Design the cross wall behind the nose of a small tracked robot. It takes the reaction of the flipper drive, 100 N m about the flipper axis, into the hull. From that axis and the robot's middle, x runs sideways, y rearward, z up, in mm.

- Side plates: inner faces at x ±115; dowels 4 at y 52, z −24 and 32; M4 screws at y 52, z −38, 4 and 46.
- Drive's foot: against y 48; M6 threads at x −18, z −37 and 47; dowels 4 at z −28 and 36.
- Deck: front edge at y 56, z 27 to 37; M4 threads at x ±60, z 32.
- Nose cover: inner faces at z −50.5 and 56.5, ending at y 55.8; M3 screws at x ±40, y 53, above and below.
- Belly sheet: starts at y 56.2, inner face at z −50.5; it needs a seat to y 64, with M3 threads at x ±40, y 60. Both sheets seal on 2 × 2 foam cord squeezed to 1.35.
- Encoder head: in front, M3 screws at x 88, z ±14.

Cables pass through below the deck. Above it the wall meets the weather. We build 20 a year.

The drive's two screws are 84 mm apart, so 100 N m pulls and pushes them with 1190 N. The wall has to carry that sideways to the side plates.

I mill it from 6061 plate as a wall 8 mm thick, with an 8 mm sill along the bottom. The sill gives the belly its seat and makes the lower edge 16 mm deep. As a simple beam, and less its rebates, that edge sees 66.7 N m / 318 mm³ = 210 MPa, below the alloy's yield of about 275.

Two windows, 72 and 88 mm wide, let the cables through and save mass. A 20 mm web stays between them, in line with the drive's screws. Above the deck I cut pockets only 6 mm deep, so a 2 mm skin keeps the rain out. Two holes would still let it in: the drive's upper screw passes through a 6.6 mm hole wholly above the deck, and its upper dowel hole rises 1 mm above the deck's top. So I have that screw, under its head, and that dowel, all round, set in a non-hardening sealant, which is renewed whenever the drive comes off.

Dowel holes in both ends and at the drive's foot fix the drive's position to the side plates, which carry the flipper shaft. Rebates 1.35 mm deep set the foam's squeeze once the sheets seat on metal.

CAD program (CadQuery, mm):

```python
"""Bulkhead, drawn with z from the floor, 94 below the flipper axis. Takes the flippers' torque; its dowels line the gear case up with both side plates. Nose cover and belly meet on its sill, each with a gasket in a rebate."""

from math import radians, tan
import cadquery as cq

AXLE_Z = 94
PRESS = 0.02
PITCH = {2.5: 0.45, 3: 0.5, 4: 0.7, 5: 0.8, 6: 1.0, 8: 1.25, 12: 1.75}
CLEAR = {3: 3.4, 4: 4.5, 5: 5.5, 6: 6.6}
GASKET, GASKET_GAP = 2, 1.35  # closed-cell EPDM foam, squeezed by a third when its cover seats on metal
HULL_HALF = 123
PLATE = 8
INNER = HULL_HALF - PLATE
SKIN = 1.5
BELLY_Z = 42
NOSE_TOP = 152
BULKHEAD_Y, DECK_Y = 48, 56
BULKHEAD = DECK_Y - BULKHEAD_Y
SILL_END = 64
SILL_TOP = 51.5
DECK_Z = 131
DECK = 10
CASE_IN = -29
CASE_OUT = -7
FLIP_ENCODER_Z = 84

CROSS_SPOTS = (40, -40)
CROSS_Y = (BULKHEAD_Y + GASKET + DECK_Y) / 2
NOSE_END_SCREWS = [(x, CROSS_Y) for x in CROSS_SPOTS]
SILL_SCREWS = [(x, (DECK_Y + SILL_END) / 2) for x in CROSS_SPOTS]
BULKHEAD_EDGE_SCREWS = [((BULKHEAD_Y + DECK_Y) / 2, z) for z in (56, 98, 140)]
BULKHEAD_DOWELS = [((BULKHEAD_Y + DECK_Y) / 2, z) for z in (70, 126)]
BULKHEAD_SCREWS = [(x, DECK_Z - DECK / 2) for x in (60, -60)]
CASE_SCREWS = [((CASE_IN + CASE_OUT) / 2, z) for z in (57, 141)]
CASE_FOOT_DOWELS = [((CASE_IN + CASE_OUT) / 2, z) for z in (66, 130)]
READ_HEAD_SCREWS = [(FLIP_ENCODER_Z + 4, AXLE_Z + z) for z in (-14, 14)]


def window(x0, x1, z0, z1, r, back):
    """A cutter with round corners, from the bulkhead's front to y = back."""
    return (
        cq.Workplane("XZ", origin=((x0 + x1) / 2, back, (z0 + z1) / 2))
        .rect(x1 - x0, z1 - z0)
        .extrude(back - BULKHEAD_Y)
        .edges("|Y")
        .fillet(r)
    )


def turned(profile):
    """Revolves (diameter, z) about Z."""
    return (
        cq.Workplane("XZ")
        .polyline([(d / 2, z) for d, z in profile])
        .close()
        .revolve(360, (0, 0), (0, 1))
        .val()
    )


def tapped(d, depth):
    """A blind metric thread, with its core hole and the drill's point."""
    core = d - PITCH[d]
    floor = -depth - 2 * PITCH[d]
    return turned([(0, 0), (d, 0), (d, -depth), (core, -depth), (core, floor), (0, floor - core / 2 * tan(radians(20)))])


def dowelled():
    """A blind hole, reamed to hold half of a dowel 4 x 16."""
    d, floor = 4 - PRESS, -9
    return turned([(0, 0), (d, 0), (d, floor), (0, floor - d / 2 * tan(radians(20)))])


def placed(tool, plane, origin, points):
    """The tool at each point of a plane, pointing against the plane's normal."""
    return cq.Workplane(plane, origin=origin).pushPoints(points).eachpoint(lambda at: tool.moved(at), True)


low, high, front, back = BELLY_Z + SKIN, NOSE_TOP - SKIN, BULKHEAD_Y + GASKET, SILL_END - GASKET
section = [(front, low), (back, low), (back, low + GASKET_GAP), (SILL_END, low + GASKET_GAP), (SILL_END, SILL_TOP), (DECK_Y, SILL_TOP), (DECK_Y, high),
           (front, high), (front, high - GASKET_GAP), (BULKHEAD_Y, high - GASKET_GAP), (BULKHEAD_Y, low + GASKET_GAP), (front, low + GASKET_GAP)]
wall = cq.Workplane("YZ").polyline(section).close().extrude(INNER, both=True)

for a, b in ((-100, -46), (-8, 34), (46, 100)):
    wall = wall.cut(window(a, b, DECK_Z + 1, high - 5, 4.5, DECK_Y - 2))
for a, b in ((-100, -28), (-8, 80)):
    wall = wall.cut(window(a, b, SILL_TOP + 1, 116, 9, DECK_Y))

# The upper screw's head and the upper dowel are set in non-hardening sealant: their holes meet the rain above the deck.
wall = wall.cut(
    cq.Workplane("XZ", origin=(0, DECK_Y, 0))
    .pushPoints(BULKHEAD_SCREWS).circle(CLEAR[4] / 2)
    .pushPoints(CASE_SCREWS).circle(CLEAR[6] / 2)
    .pushPoints(CASE_FOOT_DOWELS).circle((4 + PRESS) / 2)
    .pushPoints(READ_HEAD_SCREWS).circle(3 / 2)
    .extrude(BULKHEAD)
)

for tool, points in ((dowelled(), BULKHEAD_DOWELS), (tapped(4, 10.5), BULKHEAD_EDGE_SCREWS)):
    holes = placed(tool, "YZ", (INNER, 0, 0), points)
    wall = wall.cut(holes).cut(holes.mirror("YZ"))

cover_screw = tapped(3, 5.5)
wall = wall.cut(placed(cover_screw, "XY", (0, 0, high), NOSE_END_SCREWS))
wall = wall.cut(placed(cover_screw, "YX", (0, 0, low), [(y, x) for x, y in NOSE_END_SCREWS + SILL_SCREWS]))

result = wall
```
